The forearm of a six-axis robot arm joins the elbow to the first wrist joint and hides a four-wire cable; 150 are needed a year, for indoor use with splashes. Depths count back along the elbow axis from the elbow reducer's face: that reducer and its flange, 80 mm across, reach 29.5 mm back on twelve M3 screws on a 74 mm circle, and a loose cover band of 89.2 mm bore spans the seam from 18.5 mm behind the face to 7.5 mm in front. The parallel wrist axis lies 260 mm away, where the next reducer's inner ring (36 mm pilot, eight M3 on 44 mm) seats 55.5 mm back, with its 73 mm barrel turning in front and the motor housing (64 mm foot, four M2.5 on 59 mm), a 23 x 3 mm shaft seal, a 26 x 5 mm bearing and a 68 mm sealed cap behind; the drives put in up to 70 N m at the elbow and 36 N m at the wrist, and a brake that catches a moving joint puts in more: at least 93 and 39 N m as its clutch slips, but less than the reducers' momentary limits of 143 and 70 N m.

Two bearing-grade seats 260 mm apart, a hidden cable and up to 143 N m ask for a closed hollow body. Milling can't hollow it in one piece, and 150 a year won't repay a die, so it is a cored A356 sand casting with 3.5 mm walls, machined at both ends. The beam is 38 by 53 mm, deep in the plane in which the elbow bends it; 70 N m gives about 9 MPa in its straight part and 143 N m, the bound of a braked stop, about 18 MPa, while the roots are higher and want a load test at 143 N m. Its broad sides are crowned by 0.8 mm for draft. The beam leans back toward the wrist's plane and flares into a round 66 mm neck, where a saddle of 37.5 mm radius leaves the turning barrel 1 mm of room. At the elbow a ledge behind the 80 mm bore takes the reducer's screws in blind threads, and a domed end closes the barrel without another cover.

CAD program (build123d, mm):

```python
"""Forearm. z = 0 is the elbow reducer's face and z runs forward, so depths behind it are negative.
The wrist lies toward -x; its cup is drawn in a frame of its own, from the next reducer's seat, whose z runs back."""

from collections import namedtuple
from dataclasses import dataclass
from math import cos, radians, sin
from build123d import *

FORE_L = 260
WRIST_SIDE = 120.6
WRIST_L = 98.3
CAST_WALL = 3.5
BLEND = 3


@dataclass(frozen=True)
class Module:
    name: str
    barrel: float  # outside of the links
    rim: float  # end of the motor cup
    cap_edge: float
    gear: float  # reducer: outside, length, outer ring's length and bolt circle
    gear_l: float
    ring_l: float
    ring_pcd: float
    hub: float  # inner ring: outside, bolt circle, pilot bore
    hub_pcd: float
    pilot: float
    screws: int
    ring_screw: float
    stator: float  # motor: outside, stack, stator bore, rotor bore
    stack: float
    air: float
    rotor_bore: float
    extra: float  # what lies behind the motor moves back by this
    collar: float  # height of a thick ring on the motor cup's floor, which takes the beam's moment and carries the motor housing


LARGE = Module("Large", 92, 55.5, 2.5, 80, 26.5, 20.5, 74, 60, 54, 44, 12, 30, 68, 13, 44, 35, 5, 18)
SMALL = Module("Small", 73, 48.5, 4, 70, 23.5, 16.5, 64, 50, 44, 36, 8, 25, 50, 8, 35, 26, 0, 0)
CUP_FACE, BARREL_FACE = 3, 2.5  # the two links' faces at a seam
SEAM = (CUP_FACE + BARREL_FACE) / 2
BAND_W, BAND_SEAT, BAND_TOP = 26, 89, 7.5
SADDLE_R, SADDLE_TIP = 37.5, 16
SPIGOT_H, FLOOR_Z, CAST_FLOOR_Z, PILOT_Z, HUB_SCREW_Z = 1.5, 7, 8.5, 10.5, 3.8
BEARING_D = 26
BEARING_Z = 2.5
SEAL_D = 23
SEAL_W = 3
THROAT_D = 20
FLANGE_T = 3
LEDGE_L = 10
COLLAR_THREAD = 5.5
CLUTCH_THREAD = 16
SLIP_THREAD = 10
CAP_DOME = 1.5
CAP_BORE_L = 11.5
CAP_CATCH = 8.5
CAP_GROOVE_W = 3
CAP_GROOVE = 0.7
CAP_RIM = 2.5
J2_OUT = 80.5
BEAM_W = 38
BEAM_H = 53
BEAM_R = 4
BEAM_CROWN = 0.8
ELBOW_END, FORE_BEAM_Z, NECK_D, NECK_FROM, NECK_TO = -66, -43.5, 66, 168, 200
FORE_SEAM = WRIST_SIDE - WRIST_L - J2_OUT
SOCKET_THREAD = 8  # M8 x 0.5, only for the table of pitches; the forearm has no such thread
FINE = {SLIP_THREAD: 0.5, CLUTCH_THREAD: 0.5, SOCKET_THREAD: 0.5}
PITCH = {2: 0.4, 2.5: 0.45, 3: 0.5, 4: 0.7, 5: 0.8, 6: 1, **FINE}
HERE, CUT, CENTRE = Location(), Mode.SUBTRACT, ((0, 0),)
UP, DOWN = Vector(0, 0, 1), Vector(0, 0, -1)


def frame(origin, z, x=None):
    return Plane(origin, x_dir=x, z_dir=z).location


def point(at, *p):
    return (at * Pos(*p)).position


def way(at, *v):
    return point(at, *v) - at.position


def polar(r, angle):
    return r * cos(radians(angle)), r * sin(radians(angle))


def bolt_circle(d, count, first=0):
    return [polar(d / 2, first + 360 * k / count) for k in range(count)]


def outline(points):
    """A sketch through corners (x, y) or (x, y, radius)."""
    with BuildSketch() as sketch:
        Polygon(*[p[:2] for p in points], align=None)
        for x, y, r in (p for p in points if len(p) == 3):
            fillet(sketch.vertices().sort_by_distance((x, y, 0))[0], r)
    return sketch.sketch


def rectangle(w, h, r=0, spots=CENTRE):
    with BuildSketch() as sketch:
        with Locations(*spots):
            RectangleRounded(w, h, r) if r else Rectangle(w, h)
    return sketch.sketch


def circles(d, spots=CENTRE, bore=0):
    with BuildSketch() as sketch:
        with Locations(*spots):
            Circle(d / 2)
            if bore:
                Circle(bore / 2, mode=CUT)
    return sketch.sketch


def pad(sketch, z0, z1, mode=Mode.ADD, at=HERE):
    """Extrudes a sketch from z0 to z1 of a frame."""
    extrude(at * Pos(0, 0, z0) * sketch, z1 - z0, dir=way(at, UP), mode=mode)


def spin(profile, mode=Mode.ADD, at=HERE):
    """Revolves corners (radius, z) about the z axis of a frame."""
    revolve(at * Plane.XZ.location * outline(profile), Axis.Z.located(at), mode=mode)


Drilling = namedtuple("Drilling", "at along d depth kind sink")


def holes(d, spots, z0, z1, kind="plain", at=HERE, sink=0):
    return [Drilling(point(at, x, y, z0), way(at, UP if z1 > z0 else DOWN), d, abs(z1 - z0), kind, sink) for x, y in spots]


def drill(table):
    tools = []
    for h in table:
        mouth = Plane(h.at - h.along * 0.4, z_dir=h.along)
        tool = Solid.make_cylinder(h.d / 2, h.depth + 0.4, mouth)
        if h.kind == "blind tap":
            tool += Solid.make_cylinder((h.d - PITCH[h.d]) / 2, h.depth + 0.4 + 3 * PITCH[h.d], mouth)
        if h.sink:
            tool += Solid.make_cone(h.sink / 2 + 0.4, h.d / 4, h.sink / 2 + 0.4 - h.d / 4, mouth)
        tools.append(tool)
    add(tools, mode=CUT)


FORE_J4 = frame((-FORE_L, 0, FORE_SEAM + SEAM), DOWN, (-1, 0, 0))


def can_d(m):
    return m.stator + 4


def can_foot_d(m):
    return m.stator + 14


def can_seat(m):
    return FLOOR_Z + m.collar


def can_screws(m):
    return bolt_circle(m.stator + 9, 4, 45)


def hub_screws(m):
    return bolt_circle(m.hub_pcd, m.screws, 0 if m is LARGE else 22.5)


def ring_screws(m):
    return bolt_circle(m.ring_pcd, m.screws, 180 / m.screws)


def ledge_z(m):
    return -m.gear_l - FLANGE_T


def cup_nose(m, stock=0):
    """The machined end of a motor cup, from the axis to the barrel: spigot, boss and seam face."""
    pilot, boss, r = m.pilot / 2 - 0.01 + stock, m.hub / 2 + stock, m.barrel / 2
    nose = [(0, -SPIGOT_H - stock), (pilot, -SPIGOT_H - stock), (pilot, -stock), (boss, -stock), (boss, CUP_FACE - stock)]
    if m is LARGE and not stock:
        return nose + [(BAND_SEAT / 2 - 0.5, CUP_FACE), (BAND_SEAT / 2 - 0.5, BAND_TOP + 0.4), (r, BAND_TOP + 0.4)]
    return nose + [(r, CUP_FACE - stock)]


def cup_skin(m, stock, at=HERE):
    spin(cup_nose(m, stock) + [(m.barrel / 2, m.rim + stock), (0, m.rim + stock)], at=at)


def cup_floor(m):
    """The cored floor of a motor cup, its collar, and a step round that into which the motor housing's pilot is bored."""
    bore, step, seat, top = can_d(m) / 2 - 1.5, can_foot_d(m) / 2 - 1.5, CAST_FLOOR_Z + m.collar, PILOT_Z + m.collar
    collar = [(bore, CAST_FLOOR_Z, BLEND), (bore, seat)] if m.collar else []
    return [(0, -6), (8, -6), (8, CAST_FLOOR_Z), *collar, (step - 1, seat), (step, top), (m.barrel / 2 - CAST_WALL, top)]


def cup_room(m, at=HERE):
    spin(cup_floor(m) + [(m.barrel / 2 - CAST_WALL, m.rim + 5), (0, m.rim + 5)], at=at)


def barrel_mouth(m, stock, r=None):
    """The end of a barrel that takes a reducer, from the outside to the axis."""
    r = r or m.barrel / 2
    if m is LARGE and not stock:
        return [(r, BAND_TOP - BAND_W), (BAND_SEAT / 2, BAND_TOP - BAND_W), (BAND_SEAT / 2, BARREL_FACE), (0, BARREL_FACE)]
    return [(r, BARREL_FACE + stock), (0, BARREL_FACE + stock)]


def barrel_room(m, r):
    """The cored room behind a reducer, from its full radius over the screw ledge and out of the mouth."""
    ledge, bore, z = m.ring_pcd / 2 - 3.2, m.gear / 2 - 2, ledge_z(m)
    return [(r, z - LEDGE_L - 6), (ledge, z - LEDGE_L), (ledge, z + 1.5), (bore, z + 1.5), (bore, 8), (0, 8)]


def cut_motor_seat(m, at=HERE):
    """Seats of the shaft seal, the front bearing and the motor housing, and the pockets of the hub screws."""
    seal, bearing, foot, top = SEAL_D / 2, BEARING_D / 2, can_foot_d(m) / 2, PILOT_Z + m.collar + 1
    collar = [(can_d(m) / 2, FLOOR_Z), (can_d(m) / 2, can_seat(m))] if m.collar else []
    spin([(0, -3), (THROAT_D / 2, -3), (THROAT_D / 2, BEARING_Z - SEAL_W), (seal, BEARING_Z - SEAL_W), (seal, BEARING_Z), (bearing, BEARING_Z),
          (bearing, FLOOR_Z - 0.3), (bearing + 0.3, FLOOR_Z), *collar, (foot, can_seat(m)), (foot, top), (0, top)], CUT, at)
    pad(circles(6, hub_screws(m)), HUB_SCREW_Z, FLOOR_Z, CUT, at)


def cut_cap_seat(m, rim, at=HERE):
    """Bore for a cap's O-ring, with the groove that its hooks snap into."""
    pad(circles(m.barrel - 2 * CAP_RIM), rim - CAP_BORE_L, rim, CUT, at)
    pad(circles(m.barrel - 2 * CAP_RIM + 2 * CAP_GROOVE), rim - CAP_CATCH - CAP_GROOVE_W, rim - CAP_CATCH, CUT, at)
    lead_in(m.barrel - 2 * CAP_RIM, rim, at)


def cut_gear_seat(m, at=HERE):
    pad(circles(m.gear), ledge_z(m), BARREL_FACE, CUT, at)
    lead_in(m.gear, BARREL_FACE, at)


def lead_in(d, z, at=HERE, size=0.4):
    spin([(0, z - size - 1), (d / 2 - 1, z - size - 1), (d / 2 + size, z), (0, z)], CUT, at)


def cup_holes(m, at=HERE):
    threads = (can_seat(m), can_seat(m) - COLLAR_THREAD, "blind tap") if m.collar else (CUP_FACE, FLOOR_Z, "tap")
    return holes(3.4, hub_screws(m), 0, HUB_SCREW_Z, at=at) + holes(2.5, can_screws(m), *threads, at)


def ledge_holes(m, at=HERE):
    return holes(3, ring_screws(m), ledge_z(m), ledge_z(m) - 7.5, "blind tap", at)


def beam_section(inset=0):
    """A rounded rectangle whose broad sides are crowned, which gives them their draft."""
    radius = (BEAM_H / 2) ** 2 / (2 * BEAM_CROWN)
    with BuildSketch() as section:
        Rectangle(BEAM_W + 2, BEAM_H - 2 * inset)
        for side in (-1, 1):
            with Locations(Pos(side * (radius - BEAM_W / 2), 0) * Rot(0, 0, 90)):
                Circle(radius - inset, mode=Mode.INTERSECT)
        fillet(section.vertices(), max(BEAM_R - inset, 3))
    return section.sketch


def across(s, z):
    """The plane across a beam, s from its first joint."""
    return frame((-s, 0, z), (-1, 0, 0), UP)


def cut_saddle(at, grow=0, rise=0):
    """Room in which the next wrist barrel turns."""
    pad(circles(2 * (SADDLE_R + grow)), -60, CUP_FACE + rise, CUT, at)
    pad(rectangle(2 * (SADDLE_TIP + grow), 100), -60, CUP_FACE + rise, CUT, at)


def forearm_beam(inset):
    """The beam leans toward the wrist seam and flares into a round neck."""
    section = beam_section(inset)
    knee = across(NECK_FROM, FORE_BEAM_Z + (FORE_SEAM - FORE_BEAM_Z) * NECK_FROM / FORE_L) * section
    angles = [30, 60, 120, 150, 210, 240, 300, 330, 390]
    with BuildSketch() as neck:
        with BuildLine():
            for a, b in zip(angles, angles[1:]):
                CenterArc((0, 0), NECK_D / 2 - inset, a, b - a)
        make_face()
    with BuildPart() as beam:
        loft([across(0, FORE_BEAM_Z) * section, knee], ruled=True)
        loft([knee, across(NECK_TO, FORE_SEAM) * neck.sketch], ruled=True)
        pad(neck.sketch, 0, FORE_L - NECK_TO, at=across(NECK_TO, FORE_SEAM))
    return beam.part


def forearm_skin(stock=0):
    with BuildPart() as skin:
        add(forearm_beam(0))
        cut_saddle(FORE_J4, -stock, -stock)
        cup_skin(SMALL, stock, FORE_J4)
        spin([(0, ELBOW_END - CAP_DOME), (21, ELBOW_END - CAP_DOME, 400), (LARGE.barrel / 2, ELBOW_END + 1, 4)] + barrel_mouth(LARGE, stock))
        fillet(skin.edges(Select.NEW), BLEND)
    return skin.part


def forearm_room():
    r = LARGE.barrel / 2 - CAST_WALL
    with BuildPart() as room:
        add(forearm_beam(CAST_WALL))
        cut_saddle(FORE_J4, CAST_WALL, CAST_FLOOR_Z + 1 - CUP_FACE)
        pad(circles(LARGE.barrel), ledge_z(LARGE) - LEDGE_L - 1, 0, CUT)  # the ledge runs right round
        cup_room(SMALL, FORE_J4)
        spin([(0, ELBOW_END - CAP_DOME + CAST_WALL), (r, ELBOW_END + 0.6 + CAST_WALL, 3)] + barrel_room(LARGE, r))
    return room.part


def forearm_holes():
    return ledge_holes(LARGE) + cup_holes(SMALL, FORE_J4)


with BuildPart() as arm:
    add(forearm_skin())
    add(forearm_room(), mode=CUT)
    cut_gear_seat(LARGE)
    cut_motor_seat(SMALL, FORE_J4)
    cut_cap_seat(SMALL, SMALL.rim, FORE_J4)
    drill(forearm_holes())

result = arm.part
```
